The output half of a robot joint reducer, 6,000 a year. Directions A lie 120° apart; depths run from the arm's face.

The arm takes a 160 h7 hub, a 60 H7 recess 5 deep, M8 on 142 at A ±9° and ±21°, M10 on 110 at A ±10°, one 6 H7 hole at radius 42 on A. A seal runs at 14 to 22, a 140 bearing at 24 to 39.

Cranks stand at radius 42, midway between A: 40 mm cups push forward at 24.2, 64.75 mm gears turn at 10 to 17 round a 26 mm pinion. An end plate joins at 63.5 by M10 screws at radius 50, A ±12°, and 6 mm dowels on A at 40, 39, 39. Disc windows, orbiting 1.5, span radii 24.5 to 65.5, 24.5 from crank axes.

It turns in grease at 784 N m, 3,920 in a crash.

Three posts have to reach through the orbiting windows to the end plate. Forging them in one piece with the hub, in C45, avoids a second joint and saves cutting them from solid; 6,000 a year pays for the dies.

The posts span radii 27 to 63 and stay 27 from the crank axes. That is 2.5 inside the windows: 1.5 for the orbit and the rest for the 3 mm root radius and the forged surface. Their flanks keep their 5° draft, unmachined.

Each gear gets a 69 mm pocket, 19 deep, which clears it by 2 mm and leaves 3.5 mm of hub wall. The cups press into 39.98 bores against circlips, with 3.45 mm of steel beyond each groove to take their push. The bearing seat is 140.03, for a press fit against a shoulder at depth 24. A 35 mm centre bore lets the pinion through. The pockets leave three short arcs of the 60 H7 recess.

The model, in CadQuery:

```python
"""Carrier. The posts end at z = 0 and the arm's face is at z = 63.5, so a depth d from that face lies at z = 63.5 - d.
Directions A are at 90, 210 and 330 degrees."""

from math import cos, hypot, radians, sin, tan
import cadquery as cq

EDGE, LEAD_IN = 0.5, 1.0                            # chamfers
RELIEF_W, RELIEF_DEEP = 1.0, 0.3                    # wheel relief at ground shoulders
TAP_DRILL = {8: 6.8, 10: 8.5}
TAP_RUN_OUT = 4.5                                   # drilled past a blind thread
REAM_STOCK, REAM_RUN_OUT = 0.2, 1
DRILL_POINT, JIG_DRILL_POINT = 140, 118
DRAFT = 5                                           # of the forged posts
CRANKS, CRANK_R, FIRST_CRANK = 3, 42, 30
LAND_W = 23
MAIN_BORE = 140
MAIN_W = 15
CUP_D = 40
TAPER_W = 13.25
MAIN_SEAT = MAIN_BORE + 0.03
CUP_SEAT = CUP_D - 0.02                             # N7
TAPER_SWELL = 0.05                                  # the press fits of cone and cup widen each bearing by this
TAPER_FITTED = TAPER_W + TAPER_SWELL
WASHER_T = 1.5
SPACER_T = 2
BORE_CLIP_T, BORE_GROOVE_D, BORE_GROOVE_W = 1.75, 42.5, 1.85  # DIN 472 for a bore of 40
LENGTH = 84
POCKET_DEEP = 19
RIM_T = 5
LAND_Z = RIM_T + SPACER_T + MAIN_W
LAND_END = LAND_Z + LAND_W
PLATE_T = LAND_Z - WASHER_T
HUB_D, POCKET_D, POCKET_EDGE = 160, 69, 0.8
SPIGOT_D, SPIGOT_DEEP, WELL_D, CENTRE_BORE = 60, 5, 52, 35
OUTPUT_THREADS = {8: (71, (-21, -9, 9, 21), 14), 10: (55, (-10, 10), 18)}  # radius, angles from a post
INDEX_D, INDEX_R, INDEX_DEEP = 6, 42, 10
POST_INNER, POST_OUTER, POST_FLANK, POST_CORNER, POST_ROOT = 27, 63, 27, 7, 3  # radii at the foot
SCREW = 10
SCREW_R = 50
SCREW_ANGLES = (-12, 12)
SCREW_THREAD = 18
DOWEL_D = 6
DOWEL_DEEP = 13
DOWEL_RADII = (40, 39, 39)                          # one stands out, so that the end plate goes on one way only
DOWEL_SEAT = DOWEL_D - 0.02                         # P7 in the posts and H7 in the end plate, from one pass of a stepped reamer
CARRIER_L = LENGTH - PLATE_T
POST_L = LAND_W + 2 * WASHER_T
SHOULDER_Z = LAND_END + MAIN_W - PLATE_T            # the front inner ring bears here, and the seal's track begins
FLOOR_Z = CARRIER_L - POCKET_DEEP
FRONT_CLIP_Z = POST_L + TAPER_FITTED                # the three circlips bear on the flanks of their grooves nearer the arm
FRONT_GROOVE_Z = FRONT_CLIP_Z + BORE_CLIP_T - BORE_GROOVE_W
CRANK_ANGLES = [FIRST_CRANK + k * 360 / CRANKS for k in range(CRANKS)]
POST_ANGLES = [a + 180 / CRANKS for a in CRANK_ANGLES]


def polar(r, angle):
    return r * cos(radians(angle)), r * sin(radians(angle))


def about_posts(r, angles):
    """Places at radius r, at these angles from each post."""
    return [polar(r, post + a) for post in POST_ANGLES for a in angles]


CRANK_AT = [polar(CRANK_R, a) for a in CRANK_ANGLES]
SCREW_AT = about_posts(SCREW_R, SCREW_ANGLES)
DOWEL_AT = [polar(r, post) for r, post in zip(DOWEL_RADII, POST_ANGLES)]
INDEX_AT = polar(INDEX_R, POST_ANGLES[0])


def point_length(d, angle=DRILL_POINT):
    return d / 2 / tan(radians(angle / 2))


def half_section(*corners):
    """The section of a round piece through corners (diameter, z)."""
    return cq.Workplane("XZ").polyline([(d / 2, z) for d, z in corners]).close()


def blind_hole(d, deep, drill_d, run_out, angle=DRILL_POINT):
    """The room of a countersunk hole below z = 0, tapped or reamed to d."""
    drilled = half_section(
        (0, 0), (drill_d, 0), (drill_d, -deep - run_out), (0, -deep - run_out - point_length(drill_d, angle))).revolve()
    return drilled.union(half_section((0, 0), (d + 2 * EDGE, 0), (d, -EDGE), (d, -deep), (0, -deep)).revolve())


def through_hole(d, length, edge=EDGE):
    """The room of a hole from z = 0 up, chamfered at both mouths."""
    return half_section(
        (0, 0), (d + 2 * edge, 0), (d, edge), (d, length - edge), (d + 2 * edge, length), (0, length)).revolve()


def placed(room, places, z=0):
    """Copies of a room at these places, at height z."""
    return cq.Workplane(origin=(0, 0, z)).pushPoints(places).eachpoint(lambda loc: room.val().moved(loc), True)


def post_outline(z, grow=0.0):
    """The outline at height z of a post that stands at 180 degrees."""
    outlines = (
        cq.Sketch()
        .circle(POST_OUTER + grow)
        .circle(POST_INNER - grow, mode="s")
        .parray(CRANK_R, 0, 360, CRANKS)
        .circle(POST_FLANK - grow, mode="s")
        .reset()
        .vertices()
        .fillet(POST_CORNER + grow)
        .reset()
    )
    return outlines.faces("<X").val().outerWire().moved(cq.Location((0, 0, z)))


def posts(length):
    foot = post_outline(POST_L)
    end = post_outline(POST_L - length, -length * tan(radians(DRAFT)))
    post = cq.Solid.makeLoft([foot, end], True)
    return cq.Workplane().newObject(
        [post.moved(cq.Location((0, 0, 0), (0, 0, 1), a - 180)) for a in POST_ANGLES])


def at_post_foot(edge):
    middle = edge.positionAt(0.5)
    return abs(middle.z - POST_L) < 0.01 and POST_INNER - 1 < hypot(middle.x, middle.y) < POST_OUTER + 1


relief_d = MAIN_BORE - 2 * RELIEF_DEEP
carrier = half_section(
    (CENTRE_BORE, POST_L),
    (MAIN_SEAT - 2 * LEAD_IN, POST_L), (MAIN_SEAT, POST_L + LEAD_IN),
    (MAIN_SEAT, SHOULDER_Z - RELIEF_W), (relief_d, SHOULDER_Z - RELIEF_W), (relief_d, SHOULDER_Z),
    (HUB_D - 2 * EDGE, SHOULDER_Z), (HUB_D, SHOULDER_Z + EDGE),
    (HUB_D, CARRIER_L - LEAD_IN), (HUB_D - 2 * LEAD_IN, CARRIER_L),
    (SPIGOT_D + 2 * EDGE, CARRIER_L), (SPIGOT_D, CARRIER_L - EDGE),
    (SPIGOT_D, CARRIER_L - SPIGOT_DEEP),
    (WELL_D + 2 * EDGE, CARRIER_L - SPIGOT_DEEP), (WELL_D, CARRIER_L - SPIGOT_DEEP - EDGE),
    (WELL_D, FLOOR_Z),
    (CENTRE_BORE + 2 * EDGE, FLOOR_Z), (CENTRE_BORE, FLOOR_Z - EDGE),
).revolve()

# Posts, their flanks as forged
carrier = carrier.union(posts(POST_L))
carrier = carrier.edges().filter(at_post_foot).fillet(POST_ROOT)

# Gear pockets, seats of the cups and circlip grooves
carrier = (
    carrier.copyWorkplane(cq.Workplane(origin=(0, 0, CARRIER_L)))
    .pushPoints(CRANK_AT)
    .cskHole(POCKET_D, POCKET_D + 2 * POCKET_EDGE, 90, POCKET_DEEP)
)
carrier = carrier.cut(placed(through_hole(CUP_SEAT, FLOOR_Z - POST_L), CRANK_AT, POST_L))
carrier = carrier.cut(
    cq.Workplane(origin=(0, 0, FRONT_GROOVE_Z)).pushPoints(CRANK_AT).circle(BORE_GROOVE_D / 2).extrude(BORE_GROOVE_W))

# Output face
for thread, (r, angles, deep) in OUTPUT_THREADS.items():
    tapped = blind_hole(thread, deep, TAP_DRILL[thread], TAP_RUN_OUT)
    carrier = carrier.cut(placed(tapped, about_posts(r, angles), CARRIER_L))
index = blind_hole(INDEX_D, INDEX_DEEP, INDEX_D - REAM_STOCK, REAM_RUN_OUT)
carrier = carrier.cut(placed(index, [INDEX_AT], CARRIER_L))

# Ends of the posts
screw = blind_hole(SCREW, SCREW_THREAD, TAP_DRILL[SCREW], TAP_RUN_OUT, JIG_DRILL_POINT)
carrier = carrier.cut(placed(screw.rotate((0, 0, 0), (1, 0, 0), 180), SCREW_AT))
dowel = blind_hole(DOWEL_SEAT, DOWEL_DEEP, DOWEL_D - REAM_STOCK, 0, JIG_DRILL_POINT)
carrier = carrier.cut(placed(dowel.rotate((0, 0, 0), (1, 0, 0), 180), DOWEL_AT))

result = carrier
```
